A micrometer's flat tip pushes a slide through a hard 5 mm ball, and this post holds the ball. It fits a reamed 4 mm hole, 5.5 deep, in the slide's aluminium front face, and the ball's foremost point must stand 6 mm ahead of that face. The push reaches 40 N, straight along the hole's axis. At the near end of the travel the post runs into a 9.5 mm bore on the same axis. The room is dry and clean, and 300 posts are needed a year.

The contact point must stand 6 mm out, yet pass into a 9.5 mm bore. A slim turned post does both.

Its head is 7 mm in diameter, which leaves 1 mm of wall round the ball and 1.25 mm of clearance in the bore. It is 5.5 mm long and the ball stands 0.5 mm proud, which makes up the 6 mm.

The ball is pressed into a seat reamed to 4.97 mm and bottoms on the cone left by the drill. The 40 N therefore goes into solid metal and can't push the ball deeper.

Behind the head a 4.03 mm pin, 5 mm long, is pressed into the slide. The shoulder takes the thrust; the press fit only keeps the post in place. Stainless 303 turns easily and needs no plating that would change the fits.

The model, in build123d:

```python
"""Ball post."""

import math
from dataclasses import dataclass
from build123d import *

NZ = (0, 0, -1)
DRILL_POINT = 140
LEAD_IN = 0.3
PRESS = 0.03  # onto a made shaft, or off the reamer for a bought pin or ball


@dataclass(frozen=True)
class Holes:
    """Like holes: their mouths, the way in, diameter and depth; tapped if they have a pitch."""

    name: str
    at: list
    way: tuple
    d: float
    depth: float
    pitch: float = 0
    reamed: bool = False
    end: str = "point"  # point, flat or through
    counterbore: tuple = (0, 0)  # diameter, depth
    countersink: float = 0  # diameter at the mouth

    @property
    def drill_d(self):
        return round(self.d - 0.2, 1) if self.reamed else round(self.d - self.pitch, 2)

    @property
    def drill_depth(self):
        return self.depth + (0 if self.end == "through" else 0.6 if self.reamed else 1.6 * self.pitch)


def ball_seat(d, press):
    """A reamed seat that grips a ball, which bottoms on the cone of the drill's point."""
    half = math.radians(DRILL_POINT / 2)
    apex = d / 2 - BALL_PROUD + d / 2 / math.sin(half)
    return dict(d=d - press, depth=round(apex - (d - 0.2) / 2 / math.tan(half) - 0.6, 2), reamed=True)


BALL_D, BALL_PROUD = 5, 0.5
BALL_SEAT = ball_seat(BALL_D, PRESS)
POST_D, POST_L, POST_PIN_D, POST_PIN_L = 7, 5.5, 4, 5
POST_BALL_HOLE = Holes("ball seat", [(0, 0, POST_L)], NZ, **BALL_SEAT, countersink=5.6)


def half_section(*corners):
    """A sketch to revolve about Z, from corners (diameter, station) or (diameter, station, chamfer)."""
    spots = [Vector(c[0] / 2, c[1]) for c in corners]
    points = []
    for k, (corner, spot) in enumerate(zip(corners, spots)):
        neighbours = (spots[k - 1], spots[(k + 1) % len(spots)])
        points += [spot + (n - spot).normalized() * corner[2] for n in neighbours] if len(corner) > 2 else [spot]
    with BuildSketch(Plane.XZ) as section:
        Polygon(*[p for k, p in enumerate(points) if (p - points[k - 1]).length > 1e-6], align=None)
    return section.sketch


def turned(*corners, mode=Mode.ADD):
    revolve(half_section(*corners), Axis.Z, mode=mode)


def drill(*sets):
    """Cuts sets of holes, each with its counterbore or countersink, and the drill's run beyond a thread or reamed seat."""
    for h in sets:
        wide, deep = h.counterbore
        mouth = [(wide, 0), (wide, deep), (h.d, deep)] if wide else [(max(h.countersink, h.d), 0), (h.d, max(h.countersink - h.d, 0) / 2)]
        point = h.drill_d / 2 / math.tan(math.radians(DRILL_POINT / 2)) * (h.end == "point")
        section = half_section((0, 0), *mouth, (h.d, h.depth), (h.drill_d, h.depth), (h.drill_d, h.drill_depth), (0, h.drill_depth + point))
        cutter = revolve(section, Axis.Z, mode=Mode.PRIVATE)
        with Locations(*[Plane(p, z_dir=h.way) for p in h.at]):
            add(cutter, mode=Mode.SUBTRACT)


with BuildPart() as post:
    turned((0, -POST_PIN_L), (POST_PIN_D + PRESS, -POST_PIN_L, LEAD_IN), (POST_PIN_D + PRESS, 0), (POST_D, 0), (POST_D, POST_L, LEAD_IN), (0, POST_L))
    drill(POST_BALL_HOLE)

result = post.part
```
